A chiller's condenser is a stack of copper tubes, and neighbouring tube ends must be linked in pairs so that the refrigerant runs through them all in series. Design the link. Each condenser has nine, so 5,400 a year.

Take the two tube mouths as datum. They are 25 mm apart between centres, face the same way and lie in one plane. Each tube has a 6.6 mm bore and can take an insert from the mouth inwards. The case's side panel is 28 mm beyond the mouths.

Propane flows inside, at up to 25 bar and about 75 °C. The joint must stay tight for the life of the machine, with at least 6 mm of overlap, and the inside must stay clean and dry.

Soft copper matches the tubes it joins and brazes to them directly. I take standard 6.35 mm tube with a 0.7 mm wall. In the 6.6 mm bore it leaves 0.125 mm all round for the brazing alloy to creep into.

The 25 mm spacing sets a bend radius of 12.5 mm, about two tube diameters, which a CNC bender forms in one half-turn. The outside of the bend thins to roughly 0.56 mm. At 25 bar the stress there is 2.5 x 4.95 / (2 x 0.56) = 11 MPa, small against copper's 200 MPa or so.

Both legs are 12.5 mm long. Of that, 7 mm goes into the tube and 5.5 mm stays outside, where the torch reaches the joint. The bend then stands 21 mm beyond the mouths, 7 mm short of the side panel.

The model, in CadQuery:

```python
"""Return bend. Its legs end at z = 0, so the tube mouths lie at z = 7."""

import cadquery as cq

LINE_D = 6.35
TUBE_WALL = 0.7
TUBE_PITCH = 25
LINE_R = 12.5

path = (
    cq.Workplane("XZ")
    .moveTo(-TUBE_PITCH / 2, 0)
    .lineTo(-TUBE_PITCH / 2, TUBE_PITCH - LINE_R)
    .threePointArc((0, TUBE_PITCH), (TUBE_PITCH / 2, TUBE_PITCH - LINE_R))
    .lineTo(TUBE_PITCH / 2, 0)
    .wire()
)

d = LINE_D

result = (
    cq.Workplane("XY", origin=(-TUBE_PITCH / 2, 0, 0))
    .circle(d / 2)
    .circle(d / 2 - TUBE_WALL)
    .sweep(path)
)
```
